A 10 mm hardened roller leads a swivelling arm along a greased groove. This plate holds the groove's first half. Datum: swivel axis, 90 degrees up, z = 0 on the base.

1. Roller at z = 4 to 10, its pin's head down to 2.5. Path: x = 0 from y = 25 to 39.5, a 17 mm bend left, then a 60 mm arc about the axis.
2. A second plate takes over around 135 degrees; its end lies below z = 6.8, from 129 degrees on.
3. The plate turns 5 degrees either way on a 37 mm ring. Base: M3 at radius/angle 74/93, 74/106, 46/72.5; 4 mm pin at 32/66.
4. M5 setting screw from the right at x = 10, y = 65.5, z = 5.5.
5. Bracket on side x = 29.5, z = 5.5: M3 at y = 21.5 and 36.5, 3 mm dowel at 29.
6. A 14 mm hub turns at (−20, 20); its lever passes at z = 11.6.
7. Side force 46 N; play on the straight at most 0.05 mm. 300 yearly.

Two plates must share one groove at every setting, so this one ends in a tongue 3.8 mm thick from 118 to 141 degrees. The tongue lies in front, from z = 7.2 to 11, where it still overlaps the roller by 2.8 mm. The overlap is 12 degrees, and 2 remain when both plates are turned apart. The groove flares at the tongue's end, so the roller meets no edge.

The plate is milled from 16MnCr5, case-hardened and ground. Only the straight is ground to 10.04 mm, because parts are placed there; the curve is 10.3 mm wide, which leaves room for distortion. The plate is 11 mm thick, 0.6 mm clear of the lever. Up to the tongue, a 2 mm floor ties the flanks together and clears the pin's head by 0.5 mm.

Curved slots let it turn under its clamp screws. The recess for the hub has a radius of 11 mm: turning shifts it by 2.5 mm, and 1.5 mm stays clear.

The model, in build123d:

```python
"""Upper cam plate. The origin is on the swivel axis, 12 mm (PLATE_T) behind the plate's base, so each z is 12 more than in the brief."""

from math import acos, asin, cos, degrees, radians, sin, sqrt
from build123d import *

RETRACT = 35
ROLLER_R = 25  # swivel axis to cam roller, fully out
ARC_R = ROLLER_R + RETRACT
BLEND_R = 17
BLEND_Y = sqrt((ARC_R - BLEND_R) ** 2 - BLEND_R**2)
BLEND_ANGLE = degrees(asin(BLEND_R / (ARC_R - BLEND_R)))
DRIVE_AT = (-20, 20)
TRIM = 5  # each cam plate can be turned so many degrees either way
PITCH = {1.6: 0.35, 2: 0.4, 3: 0.5, 4: 0.7, 5: 0.8, 6: 1}
RUN_OUT = 3  # pitches of core hole under a blind thread
SINK_DEPTH = 3.2
LEAD_IN = 0.3
ROOT_R = 0.5  # in the inside corners of hardened pieces
SLIP = 0.04
PLATE_T = 12
PLATE_R = 83
RING_D = 37
CAM_T, CAM_R, CAM_FLOOR = 11, 80, 2
CAM_TOP = PLATE_T + CAM_T
CAM_FACE_X, CAM_LOBE_Y, CAM_LOBE_R = 10, 50, 8
CAM_SIDE_X = 29.5  # the face that carries the bracket, here called retainer; the lever clears it at every setting
CAM_FULL_ANGLE, CAM_TONGUE_ANGLE = 118, 141  # between these the plate is a thinner tongue
CAM_SPLIT, CAM_SPLIT_GAP = 19, 0.4  # where the two tongues overlap
CAM_TONGUE_R, CAM_TONGUE_ROOT_R = 44, 4.5
CAM_HUB_ROOM = 11
STRAIGHT_W = 10.04  # ground along the working stroke: 0.04 of play at the roller is 0.14 at the arm's tip, 90 from the axis, and a sprung ball in the bracket holds it to one side
GROOVE_W = 10.3  # the curve, where nothing is placed, isn't ground and has room for hardening
STRAIGHT_END_R = 8  # where the straight flanks run into the wider curve
RAMP_ANGLE, RAMP_DEPTH = 3, 0.4  # the flanks fall away at the tongues' ends, so that the roller meets no edge
GUIDE_PIN = (32, 66)
GUIDE_PIN_D = 4
CAM_SCREWS = [(74, 93), (74, 106), (46, 72.5)]  # radius, angle
CAM_SLOT_W, CAM_SINK_W = 3.5, 6.6
ADJUST_Y = 65.5
ADJUST_Z = PLATE_T + CAM_T / 2
ADJUST_D = 5
ADJUST_THREAD = 18
RETAINER_Y = (17, 41)
RETAINER_X = 33
RETAINER_SCREW_Y, RETAINER_SCREW_Z, RETAINER_THREAD = (21.5, 36.5), 17.5, 8
RETAINER_WALL = RETAINER_X - CAM_SIDE_X
DOWEL_Y, DOWEL_D, DOWEL_L = sum(RETAINER_SCREW_Y) / 2, 3, 8
DOWEL_DEPTH = DOWEL_L - RETAINER_WALL + 1


def polar(radius, angle):
    return (radius * cos(radians(angle)), radius * sin(radians(angle)))


def turned(profile):
    """A solid of revolution about Z from (diameter, z) points."""
    with BuildPart(mode=Mode.PRIVATE) as part:
        with BuildSketch(Plane.XZ):
            Polygon(*[(d / 2, z) for d, z in profile], align=None)
        revolve(axis=Axis.Z)
    return part.part


def holes(points, along, *steps, mouth=0.0):
    """Cuts a stepped hole at each point: steps are (diameter, depth), and mouth is the lead-in chamfer."""
    profile, depth = [(0, 0)], 0
    for d, end in steps:
        profile += [(d + 2 * mouth, 0), (d, mouth)] if mouth and not depth else [(d, depth)]
        profile.append((d, end))
        depth = end
    tool = turned([*profile, (0, depth)])
    add([Plane(origin=point, z_dir=along).location * tool for point in points], mode=Mode.SUBTRACT)


def tapped(d, depth):
    """The steps of a blind tapped hole: its thread, and the core hole under it."""
    return (d, depth), (d - PITCH[d], depth + RUN_OUT * PITCH[d])


def sector(start, end, radius=2 * PLATE_R):
    """A wedge about the swivel axis between two angles."""
    with BuildSketch(mode=Mode.PRIVATE) as sketch:
        Polygon((0, 0), polar(radius, start), polar(radius, end), align=None)
    return sketch.sketch


def recess(sketch, floor, height, root=ROOT_R):
    """The room over a floor, with a root radius all round."""
    with BuildPart(mode=Mode.PRIVATE) as room:
        with BuildSketch(Plane.XY.offset(floor)):
            add(sketch)
        extrude(amount=height)
        fillet(room.edges().group_by(Axis.Z)[0 if height > 0 else -1], root)
    return room.part


def round_corners(sketch, points, radius):
    fillet([sketch.vertices().sort_by_distance((*point, 0))[0] for point in points], radius)


def cam_groove(straight_w=STRAIGHT_W):
    """The roller's track on the upper cam plate: straight, blend, arc. It widens in the first 3 mm of the blend."""
    half, wide, centre = straight_w / 2, GROOVE_W / 2, (-BLEND_R, BLEND_Y)
    outer_start, inner_start = degrees(acos((BLEND_R + half) / (BLEND_R + wide))), degrees(acos((BLEND_R - wide) / (BLEND_R - half)))
    with BuildSketch(mode=Mode.PRIVATE) as groove:
        with BuildLine():
            outer = CenterArc(centre, BLEND_R + wide, outer_start, 90 + BLEND_ANGLE - outer_start)
            inner = CenterArc(centre, BLEND_R - wide, inner_start, 90 + BLEND_ANGLE - inner_start)
            Polyline(outer @ 0, (half, 0), (-half, 0), (-half, BLEND_Y), inner @ 0)
            for side in (wide, -wide):
                CenterArc((0, 0), ARC_R + side, 90 + BLEND_ANGLE, 90 - BLEND_ANGLE)
            Line((-ARC_R - wide, 0), (-ARC_R + wide, 0))
        make_face()
        round_corners(groove, [(half, BLEND_Y), (-half, BLEND_Y)], STRAIGHT_END_R)
    return groove.sketch


def tongue_ramps():
    """The groove's mouth, from where it flares at the tongues' ends."""
    start, wide, flared = CAM_TONGUE_ANGLE - RAMP_ANGLE, GROOVE_W / 2, GROOVE_W / 2 + RAMP_DEPTH
    with BuildSketch(mode=Mode.PRIVATE) as mouth:
        with BuildLine():
            outer, inner = (CenterArc((0, 0), ARC_R + side, CAM_TONGUE_ANGLE, 180 - CAM_TONGUE_ANGLE) for side in (flared, -flared))
            Polyline(outer @ 0, polar(ARC_R + wide, start), polar(ARC_R - wide, start), inner @ 0)
            Line(outer @ 1, inner @ 1)
        make_face()
    return mouth.sketch


def guide_slot():
    """A fitted slot for the guide pin, about the swivel axis."""
    with BuildSketch(mode=Mode.PRIVATE) as slot:
        with BuildLine(mode=Mode.PRIVATE):
            arc = CenterArc((0, 0), GUIDE_PIN[0], GUIDE_PIN[1] - TRIM, 2 * TRIM)
        SlotArc(arc, GUIDE_PIN_D + SLIP)
    return slot.sketch


def cam_slots(width):
    """Curved slots that let a cam plate turn under its three screws."""
    with BuildSketch(mode=Mode.PRIVATE) as slots:
        for radius in {r for r, _ in CAM_SCREWS}:
            angles = [a for r, a in CAM_SCREWS if r == radius]
            with BuildLine(mode=Mode.PRIVATE):
                arc = CenterArc((0, 0), radius, min(angles) - TRIM, max(angles) - min(angles) + 2 * TRIM)
            SlotArc(arc, width)
    return slots.sketch


def cam_outline():
    lobe = (CAM_SIDE_X, CAM_LOBE_Y)
    with BuildSketch(mode=Mode.PRIVATE) as outline:
        with BuildLine():
            Polyline(polar(CAM_R, CAM_TONGUE_ANGLE), (0, 0), (CAM_SIDE_X, RETAINER_Y[0]), lobe, (CAM_FACE_X, CAM_LOBE_Y), (CAM_FACE_X, CAM_R), (0, CAM_R))
            CenterArc((0, 0), CAM_R, 90, CAM_TONGUE_ANGLE - 90)
        make_face()
        round_corners(outline, [(CAM_FACE_X, CAM_LOBE_Y)], CAM_LOBE_R)
        round_corners(outline, [lobe], 2)
        # It slides on the guide ring and leaves room for the lever's hub
        Circle((RING_D + SLIP) / 2, mode=Mode.SUBTRACT)
        with Locations(DRIVE_AT):
            Circle(CAM_HUB_ROOM, mode=Mode.SUBTRACT)
        add(sector(CAM_FULL_ANGLE, 180) & Circle(CAM_TONGUE_R, mode=Mode.PRIVATE), mode=Mode.SUBTRACT)
        round_corners(outline, [polar(CAM_TONGUE_R, CAM_FULL_ANGLE)], CAM_TONGUE_ROOT_R)
    return outline.sketch


def cam_plate(tongue_in_front):
    """A cam plate as it lies above the swivel axis."""
    with BuildPart(mode=Mode.PRIVATE) as cam:
        with BuildSketch(Plane.XY.offset(PLATE_T)):
            add(cam_outline())
        extrude(amount=CAM_T)
        # The groove has a floor, except between the tongues
        add(recess(cam_groove(), PLATE_T + CAM_FLOOR, CAM_T), mode=Mode.SUBTRACT)
        with BuildSketch(Plane.XY.offset(CAM_TOP)):
            add(cam_groove() & sector(CAM_FULL_ANGLE, 180))
            add(tongue_ramps())
        extrude(amount=-CAM_T, mode=Mode.SUBTRACT)
        # Lead-in for the roller, along the straight
        with BuildSketch(Plane.XZ):
            with Locations((0, CAM_TOP)):
                Trapezoid(STRAIGHT_W + 2 * LEAD_IN, 2 * LEAD_IN, 45, rotation=180, align=(Align.CENTER, Align.MIN))
        extrude(amount=-BLEND_Y, mode=Mode.SUBTRACT)
        # Part of the tongue's thickness gives way to the other plate's
        way = -1 if tongue_in_front else 1
        add(recess(sector(CAM_FULL_ANGLE, 180), CAM_SPLIT - way * CAM_SPLIT_GAP / 2, way * CAM_T), mode=Mode.SUBTRACT)
        add(recess(cam_slots(CAM_SINK_W), CAM_TOP - SINK_DEPTH, CAM_T), mode=Mode.SUBTRACT)
        with BuildSketch(Plane.XY.offset(CAM_TOP)):
            add(cam_slots(CAM_SLOT_W))
            add(guide_slot())
        extrude(amount=-CAM_T, mode=Mode.SUBTRACT)
        holes([(CAM_FACE_X, ADJUST_Y, ADJUST_Z)], (-1, 0, 0), *tapped(ADJUST_D, ADJUST_THREAD))
        holes([(CAM_SIDE_X, y, RETAINER_SCREW_Z) for y in RETAINER_SCREW_Y], (-1, 0, 0), *tapped(3, RETAINER_THREAD))
        holes([(CAM_SIDE_X, DOWEL_Y, RETAINER_SCREW_Z)], (-1, 0, 0), (DOWEL_D + SLIP, DOWEL_DEPTH), mouth=LEAD_IN)
    return cam.part


with BuildPart() as cam:
    add(cam_plate(tongue_in_front=True))

result = cam.part
```
